- Job: one of six strips that close the top of a hexagonal garden tub, tie each panel's two stiles together and keep rain off the wall's end.
- Datum: the wall's inner face (outward is positive) and the stiles' tops (upward is positive).
- The wall is 8 mm thick and its top is at +2 mm. Damp can lift it by another 3 mm, and it must not push the strip off.
- The stiles' tops lie between 8 and 32 mm outward, at both ends of the panel.
- The inner edge must be flush with the wall, because posts stand in two of the corners.
- The datum face is 164.8 mm from the tub's axis, and the six strips meet at 120°.
- Room: up to 55 mm outward and 20 mm upward.
- Outdoors, in rain and sun. Hands will lift the tub by it.
- 30,000 a year.

A plain flat strip would rest on the wall, which stands 2 mm above the stiles, and the wall would lever it off when damp. So the strip is rebated underneath and bears on the stiles alone.

It is spruce, moulded in long lengths and cut on a double mitre saw. At 30,000 a year one moulded section with two straight cuts is the cheapest way to get the rebate.

- **Rebate:** 8.5 mm wide and 6 mm high. The wall has 0.5 mm of side play and 4 mm above it, against 3 mm of swelling.
- **Section:** 40 × 11 mm. This leaves 5 mm of wood over the rebate and the full 11 mm over the stiles, where glue and nails hold. The outer edge overhangs the stiles by 8 mm and drips clear of them.
- **Ends:** mitred at 30°, so that six strips close the ring. The strip is 190 mm long inside and 237 mm outside.

The model, in CadQuery:

```python
"""Rim strip."""

from math import cos, radians, tan
import cadquery as cq

POST_T = 18
POST_W = 30
POST_X = 175
POST_BEVEL = 4
SIDES = 6
RIM_W = 40
RIM_T = 11
BOARD_T = 8
REBATE_W, REBATE_H = BOARD_T + 0.5, 6  # leaves 4 over the wall
MITRE = 180 / SIDES
COS_M, TAN_M = cos(radians(MITRE)), tan(radians(MITRE))
INNER_CORNER = POST_X + POST_T / 2 + (POST_W / 2 - POST_BEVEL) * TAN_M
WALL_IN = INNER_CORNER * COS_M
RIM_SECTION = [(0, REBATE_H), (REBATE_W, REBATE_H), (REBATE_W, 0), (RIM_W, 0), (RIM_W, RIM_T), (0, RIM_T)]
outline = RIM_SECTION

# one side's wedge of the ring, from its centre out past the rim
wedge = (
    cq.Workplane("XY")
    .polyline([(-WALL_IN, 0), (WALL_IN, -2 * WALL_IN * TAN_M), (WALL_IN, 2 * WALL_IN * TAN_M)])
    .close()
    .extrude(2 * RIM_T, both=True)
)

side = (
    cq.Workplane("XZ")
    .polyline(outline)
    .close()
    .extrude(WALL_IN, both=True)
    .intersect(wedge)
)

result = side
```
